- Closes a workbench cupboard, flush with the frame. Left and right cupboards should use the same door.
- Datum: hinge-side edge of the opening, at mid-height, on the frame's front plane. The opening is 500 mm wide and 800 mm high.
- Two hinges, 65 mm long, at heights of ±250 mm. They take 3.5 mm beside the door, and their leaves lie on its edge back to 17 mm behind the front. The pins stand 3 mm ahead of the front.
- Other gaps: 2 to 3 mm, also while the door swings.
- A 30 N magnet at the free side, height 250 mm, reaches 16 mm into the opening. Its face is 20 mm behind the front plane.
- A vertical bar pull, centred 417.5 mm from the hinge side, has M4 screws 338 mm apart.
- Two stiffeners, 482 mm long and 17.4 mm deep, go across inside at hinge height.
- 3,000 a year.

At 3,000 a year this is laser and press brake work, with no tools of its own: a pan in 1.2 mm DC01, 494 x 795 mm, powder coated after welding. That leaves 3.5 mm at the hinges and 2.5 mm elsewhere.

The edges are 20 mm deep, so the hinge leaves lie fully on steel and the back just meets the magnet. The depth also suits the swing. The free edge's rear corner moves out by only about 0.5 mm, which leaves 2 mm.

Both upright edges carry a 12 mm lip turned inwards. On the free side the lip is the magnet's striking face. On both sides it covers the stiffeners' ends by 6 mm, so they can be tacked there and back the hinge edge.

The pull's two 4.5 mm holes lie evenly about mid-height. Turned over, the door therefore fits the other cupboard.

The part in CadQuery (millimetres):

```python
"""Door. The origin is the middle of its front face, 250.5 mm from the hinge-side edge of the opening.
x points to the free side, y runs along the height, and z points to the rear."""

import cadquery as cq

T = 1.2
BEND = 2 * T
SEAM = 0.2                             # gap in the corners of pans
CLEAR = 4.5                            # for the pull's M4 screws
BAY = 500
OPENING = 800
GAP = 2.5
FRONT_T = 20
PULL_L = 354
PULL_EDGE = 8
PULL_HOLES = (PULL_EDGE - PULL_L / 2, PULL_L / 2 - PULL_EDGE)
HINGE_GAP = 3.5
DOOR_W = BAY - GAP - HINGE_GAP
DOOR_H = OPENING - 2 * GAP
DOOR_PULL_X = DOOR_W / 2 - 80
DOOR_LIP = 12
ON_FLOOR = (True, True, False)


def pan(w, d, h, lip):
    """Four walls folded up, meeting at the corners. The side walls have a lip inward."""
    floor = cq.Workplane("XY", origin=(0, 0, T))
    walls = cq.Workplane("XY", origin=(0, 0, BEND))

    # floor, side bends and lips
    length = d - 2 * BEND
    sides = (
        cq.Workplane("XY")
        .box(w, length, h, centered=ON_FLOOR)
        .edges("|Y")
        .fillet(BEND)
        .cut(
            floor.box(w - 2 * T, length, h - 2 * T, centered=ON_FLOOR)
            .edges("|Y")
            .fillet(BEND - T)
        )
        .cut(floor.box(w - 2 * lip, length, h, centered=ON_FLOOR))
    )

    # floor and end bends
    width = w - 2 * BEND
    ends = (
        cq.Workplane("XY")
        .box(width, d, h, centered=ON_FLOOR)
        .edges("|X and <Z")
        .fillet(BEND)
        .cut(
            floor.box(width, d - 2 * T, h, centered=ON_FLOOR)
            .edges("|X and <Z")
            .fillet(BEND - T)
        )
    )

    # walls, drawn out to the corners
    side_walls = walls.rarray(w - T, 1, 2, 1).box(
        T, d - 2 * (T + SEAM), h - 2 * BEND, centered=ON_FLOOR
    )
    end_walls = walls.rarray(1, d - T, 1, 2).box(w, T, h - BEND, centered=ON_FLOOR)

    return sides.union(ends).union(side_walls).union(end_walls)


pull_holes = (
    cq.Workplane("XY")
    .pushPoints([(DOOR_PULL_X, y) for y in PULL_HOLES])
    .circle(CLEAR / 2)
    .extrude(FRONT_T)
)

result = pan(DOOR_W, DOOR_H, FRONT_T, DOOR_LIP).cut(pull_holes)
```
